- Two of these part a jewelry drawer into three equal long cells for bracelets and chains.
- The drawer measures 136 mm across and 112 mm front to back between its velvet linings. The velvet is 1 mm thick and gives under pressure.
- From the velvet floor to the top of the drawer's sides is 22 mm; the shelf above is 26 mm over that floor.
- The strips run front to back and stand on the velvet.
- Load: fingers and jewelry pushing sideways, a few newtons.
- They are in full view when the drawer is open and must not scratch jewelry.
- 60,000 a year, as cheap as possible.

This is a straight strip of velvet-faced card, 3 mm thick, cut on a steel-rule die. The facing comes with the sheet, so the strip's sides need no painting or wrapping and are soft against jewelry.

The strip is 112.8 long for a 112 mm space. Each end bites 0.4 mm into the 1 mm velvet, which holds the strip upright while its glue sets and hides any gap at the ends.

At 20 mm high it stays 2 mm below the drawer's sides, so it cannot catch on the shelf above, yet it still keeps chains apart. Two strips of 3 mm leave three cells of (136 − 6) / 3 = 43.3 mm.

It has no slots, because no strip crosses it.

The model, in CadQuery:

```python
"""Plain divider."""

import cadquery as cq

SKIN = 0.5
VELVET = 1
THIN = 3
BOARD = 4
CASE_D = 145
CORE_D = CASE_D - 2 * SKIN
BACK_Y = 50
BOX_D = CORE_D / 2 + BACK_Y
INSIDE_D = BOX_D - 2 * BOARD
GRID_D = INSIDE_D - 2 * VELVET
GRID_H = 20
NIP = 0.4


def partitions(length, cells):
    """Where the strips stand that part a length into equal cells."""
    return [(length + THIN) * (i / cells - 0.5) for i in range(1, cells)]


length = GRID_D
cells = 1

part = cq.Workplane("XY").box(length + 2 * NIP, GRID_H, THIN)
for x in partitions(length, cells):
    part = part.cut(
        cq.Workplane("XY").box(THIN, GRID_H, THIN).translate((x, GRID_H / 2, 0))
    )

result = part
```
